- Two of these carry a narrow conveyor beside a row of table legs. 60 a year.
- Datum: the leg's axis, on the leg's top face, which is 40 x 40 mm with an M16 thread in the middle.
- One M16 x 25 bolt comes from above. It also holds a 2 mm link plate, 40 mm wide, that must lie flat on this piece.
- The conveyor beam's vertical side stands 47.5 mm from the axis. It has a T-slot 129 mm above the leg's top, for one M8 x 12 screw driven from the leg's side.
- The beam is 85 mm wide, so its weight hangs 90 mm from the leg's axis.
- Load: up to 200 N down on each bracket, tubs included.
- Dry hall, painted surfaces allowed.

One level face and one upright face have to be joined, so the bracket is an angle, laser-cut from S235 and bent once.

It is 40 mm wide, like the leg. The foot starts flush with the leg's far side and reaches 47.5 mm to the beam. The upright is 144 mm high, which leaves 15 mm above the slot's screw.

The thickness is 5 mm. The beam's weight acts 90 - 20 = 70 mm beyond the leg's edge, so 200 N bends the foot there with 14 N·m. A section of 40 x 5 mm has a modulus of 167 mm³, so the stress is 84 MPa, about a third of the yield. In 3 mm sheet it would be 233 MPa, right at the yield.

The holes are 17.5 mm for the M16 and 9 mm for the M8. The inside bend radius of 5 mm ends well beyond the link plate, which therefore lies flat.

CAD program (build123d, mm):

```python
"""Beam bracket."""

from build123d import *

RIGHT, BACK, UP = Vector(1, 0, 0), Vector(0, 1, 0), Vector(0, 0, 1)
LEFT = -RIGHT
CLEAR = {3: 3.4, 4: 4.5, 5: 5.5, 6: 6.6, 8: 9, 10: 11, 12: 13.5, 14: 15.5, 16: 17.5}
SHEET = 3  # fold's default thickness; this bracket is folded from BRACKET_T instead
TUBE = 40
END_LEG_X = 4360
NUT_PLATE_T = 15
END_LEG_TOP = 813
BRACKET_T = 5
CROSS_X = 4450
CROSS_W = 85
CROSS_SLOT_Z = 957


def at(origin, z=UP, x=None):
    """A place whose z axis, and x axis if it matters, point as given."""
    return Plane(origin=origin, z_dir=z, x_dir=x if x is not None else RIGHT if z.X == 0 else BACK if z.Y == 0 else UP).location


def boss(points, way, d, length, mode=Mode.ADD):
    with Locations([at(p, way) for p in points]):
        Cylinder(d / 2, length, align=(Align.CENTER, Align.CENTER, Align.MIN), mode=mode)


def drill(points, way, d, depth):
    boss(points, way, d, depth, Mode.SUBTRACT)


def fold(plane, corners, span, t=SHEET):
    """A bent sheet from span[0] to span[1] along the plane's normal. One face runs through the corners, the metal lies to its left, and the inside radius is t."""
    points = [Vector(*p) for p in corners]
    ways = [(b - a).normalized() for a, b in zip(points, points[1:])]
    lefts = [Vector(-w.Y, w.X) for w in ways]
    others = [p + (a + b) * (t / (1 + a.dot(b))) for p, a, b in zip(points, lefts[:1] + lefts, lefts + lefts[-1:])]
    with BuildSketch(plane.offset(span[0])) as section:
        with BuildLine():
            Polyline(points + others[::-1], close=True)
        make_face()
        for k in range(1, len(points) - 1):
            inner, outer = (others[k], points[k]) if ways[k].dot(lefts[k - 1]) > 0 else (points[k], others[k])
            fillet(section.vertices().sort_by_distance(inner)[0], t)
            fillet(section.vertices().sort_by_distance(outer)[0], 2 * t)
    extrude(section.sketch, amount=span[1] - span[0], dir=plane.z_dir)


reach, slot = CROSS_X - CROSS_W / 2 - END_LEG_X, CROSS_SLOT_Z - END_LEG_TOP - NUT_PLATE_T
with BuildPart() as bracket:
    fold(Plane.XZ, [(-TUBE / 2, 0), (reach, 0), (reach, slot + 15)], (-TUBE / 2, TUBE / 2), BRACKET_T)
    drill([(0, 0, 0)], UP, CLEAR[16], BRACKET_T)
    drill([(reach, 0, slot)], LEFT, CLEAR[8], BRACKET_T)

result = bracket.part
```
